In a robot's roll axis, this hollow part carries torque from a belt pulley to the wave generator of a reducer, while a fixed 54 mm tube passes through it. From the generator's face as zero, the generator has a 60 mm recess 4.5 mm deep and six M3 threads on a 70 mm circle; a lip seal for a 63 mm track sits from 63 to 73 mm, a 60 × 78 × 10 bearing from 80 to 90, and a pulley of 60 mm bore with a 2 mm keyway and a set screw from 90 to 107.7, and a fixed cover stands at 118.8. It turns at up to 2,450 rpm with 3.4 N m at peak, the generator thrusts both ways along the axis, the sleeve is pushed through seal and bearing pulley end first, and 400 are needed a year.

Everything has to fit between a 54 mm tube and a 60 mm bearing. A 56 mm bore leaves 1 mm round the tube and a 2 mm wall.

I turn it from C45 hollow bar. The 63 mm seal track is hardened, and ground in one set-up with the spigot and bearing seat so that all three run true. A 4 mm spigot centres the sleeve in the generator, and a 76 mm flange takes the six screws. Behind the track a short cone should lead the seal's lip up from the smaller diameter, but as drawn it starts at 62 mm, with a sharp step of 1 mm up from the bearing seat. The free lip of a 63 mm seal is 1 to 2 mm smaller than its track, so that edge can cut it as the sleeve goes in. Before the sleeve is made, the seal must become a 65 × 85 × 10, which fits the same housing bore, and the track 65 mm from 25 to 74 mm, with the cone falling from there to 62 mm at the bearing; up to 25 mm the sleeve stays at 63 mm, to leave room for the screws.

The end of the track is the bearing's shoulder. On the other side the pulley holds the bearing, and a snap ring in a 1.6 mm groove holds the pulley, so thrust is taken both ways.

At peak the key carries 3.4 / 0.03 = 113 N, so a 2 mm key is enough. Its seat leaves only 0.8 mm of wall, which is the thinnest place. A flat opposite takes the set screw.

The model, in CadQuery:

```python
"""Roll sleeve. The generator's face, the brief's zero, lies on z = -180; the pulley's end points along +z."""

import cadquery as cq

SLIP = 0.03  # off a spigot or shaft that slides into its seat
CLOSE = 0.015  # the same where both are ground and must run true
K5 = 0.005
CLEARANCE = 3.4  # for M3
BREAK = 0.4  # chamfer on every square outside edge

FLAT = 0.5
PULLEY_HUB = 5
PULLEY_FACE = 10.3
PULLEY_FLANGE = 1.2
PULLEY_END = PULLEY_HUB + 2 * PULLEY_FLANGE + PULLEY_FACE

# DIN 6885 A: width, length and the depth of the keyway in the shaft
KEY_WIDTH, KEY_LENGTH, KEY_SUNK = 2, 10, 1.2
PULLEY_KEY_Z = 9
SLEEVE = 60

J4_INPUT = -180
J4_BEARING = -100
J4_PULLEY = -90
J4_BORE = 56
J4_SPIGOT = 4
RING_GROOVE = 58.8  # diameter of the snap ring's groove
RING_WIDTH = 1.5 + 0.1
J4_TRACK = 63
ROOT = 0.6  # radius at the shoulders of tempered pieces

SLEEVE_GROOVE = J4_PULLEY + PULLEY_END
SLEEVE_END = J4_PULLEY + 22

sleeve = (
    cq.Workplane("XZ")
    .moveTo(J4_BORE / 2, J4_INPUT - J4_SPIGOT + BREAK)
    .line(BREAK, -BREAK)
    .lineTo((SLEEVE - CLOSE) / 2 - BREAK, J4_INPUT - J4_SPIGOT)
    .line(BREAK, BREAK)
    .lineTo((SLEEVE - CLOSE) / 2, J4_INPUT)
    .lineTo(38 - BREAK, J4_INPUT)
    .line(BREAK, BREAK)
    .lineTo(38, J4_INPUT + 5 - BREAK)
    .line(-BREAK, BREAK)
    .lineTo(J4_TRACK / 2 + ROOT, J4_INPUT + 5)
    .tangentArcPoint((-ROOT, ROOT))
    # the cone should lead the seal's lip onto its track, but starts at 62 mm, too wide for a 63 mm seal
    .lineTo(J4_TRACK / 2, J4_BEARING - 2)
    .lineTo(J4_TRACK / 2 - 0.5, J4_BEARING)
    .lineTo((SLEEVE + K5) / 2, J4_BEARING)
    .lineTo((SLEEVE + K5) / 2, J4_PULLEY - 1)
    .lineTo((SLEEVE - SLIP) / 2, J4_PULLEY)
    .lineTo((SLEEVE - SLIP) / 2, SLEEVE_END - BREAK)
    .line(-BREAK, BREAK)
    .lineTo(J4_BORE / 2 + BREAK, SLEEVE_END)
    .line(-BREAK, -BREAK)
    .close()
    .revolve(360, (0, 0, 0), (0, 1, 0))
)

# groove for the snap ring
ring_groove = (
    cq.Workplane("XY", origin=(0, 0, SLEEVE_GROOVE))
    .circle(J4_TRACK / 2)
    .circle(RING_GROOVE / 2)
    .extrude(RING_WIDTH)
)

# holes for the flange screws
holes = (
    cq.Workplane("XY", origin=(0, 0, J4_INPUT))
    .polarArray(70 / 2, 0, 360, 6)
    .circle(CLEARANCE / 2)
    .extrude(5)
)

# the flat for a set screw, toward -x
flat = (
    cq.Workplane("YZ", origin=(-SLEEVE / 2 - 1, 0, J4_PULLEY + 3.2))
    .slot2D(28, 6)
    .extrude(1 + FLAT)
)

# keyway, toward +x
key = (
    cq.Workplane("YZ", origin=(SLEEVE / 2, 0, J4_PULLEY + PULLEY_KEY_Z))
    .slot2D(KEY_LENGTH, KEY_WIDTH, 90)
    .extrude(-KEY_SUNK)
)

result = sleeve.cut(ring_groove).cut(holes).cut(flat).cut(key)
```
